A drone's spray tank is weighed on three load cells, and lifts out for cleaning. This foot joins its front end to the front cell. Crews tip the tank, push it forward onto the cell, then lower and secure the rear.

Datum: the centre of the cell's top, with z up. The cell ends in a mushroom head, 16 mm across and 2.5 thick, on a 7 mm neck. A 17 mm collar begins at z = -15. The tank's underside is flat HDPE at z = 3, in a recess 48 mm wide.

The foot must hold the tank down if it is thrown upward, but touch nothing except the head's top in normal flight, or the reading suffers. Allow about 1 mm each way for the tank's scatter and growth.

Loads: 350 N down in a 2 g landing, 160 N up. Pesticide and sun. 400 a year.

The tank is HDPE, so an HDPE foot can be welded to it without a hole or a seal. I turn a 28 mm round, 16 high, with a 24 mm weld face, then mill a T-slot that opens to the front.

Pushed forward, the foot slides over the cell's head. The slot's upper part is 18.5 mm wide and 3.5 high: 1.25 mm of play on each side of the head, and 1 mm under it. The throat below is 9.5 mm wide, so it passes the 7 mm neck while its lips reach 3.25 mm under the head on each side. The lips are 9.5 mm thick. They start 5 mm ahead of the centre; in front of that the mouth is cut fully open, which makes the head easy to find.

The slot ends 3.25 mm behind the head, so the tank can grow lengthwise. Landing presses the roof with 350 N on about 160 mm², or 2.2 MPa.

CAD program (CadQuery, mm):

```python
"""Front foot. It is hooked over its load cell's head from behind, before the tank's rear is lowered."""

import cadquery as cq

CELL_NECK = 7
CELL_HEAD = (16, 2.5)
HOLD_GAP = 1
FOOT_D, FOOT_H, FOOT_SOCKET, FOOT_CONE, FOOT_WELD = 28, 16, 13, 4, 24  # the front foot bears most, and is welded on a wider face
FOOT_BORE, FOOT_SLOT = 18.5, (-5, 2)  # play for the tank's scatter and growth; the front foot's slot: where its lips start, and the centre of its round end

FOOT_CATCH = FOOT_SOCKET - FOOT_H - CELL_HEAD[1] - HOLD_GAP  # the top of the front foot's lips
FOOT_THROAT = CELL_NECK + FOOT_BORE - CELL_HEAD[0]


def foot_blank():
    """A foot as it is turned; its origin lies on the tank."""
    r = FOOT_D / 2
    return (
        cq.Workplane("XZ")
        .polyline([(0, 0), (FOOT_WELD / 2, 0), (r, -FOOT_CONE), (r, -FOOT_H), (0, -FOOT_H)])
        .close()
        .revolve(360, (0, 0), (0, 1))
    )


def foot_slot(wide, height):
    return (
        cq.Workplane("XY", origin=((FOOT_SLOT[1] - FOOT_D) / 2, 0, FOOT_CATCH))
        .slot2D(FOOT_SLOT[1] + FOOT_D + wide, wide)
        .extrude(height)
    )


foot = (
    foot_blank()
    .cut(foot_slot(FOOT_BORE, CELL_HEAD[1] + HOLD_GAP))
    .cut(foot_slot(FOOT_THROAT, -FOOT_H))
    .cut(
        cq.Workplane("XY", origin=(-FOOT_D, -FOOT_D, -FOOT_H))
        .box(FOOT_D + FOOT_SLOT[0], 2 * FOOT_D, FOOT_SOCKET, centered=False)
    )
)

result = foot
```
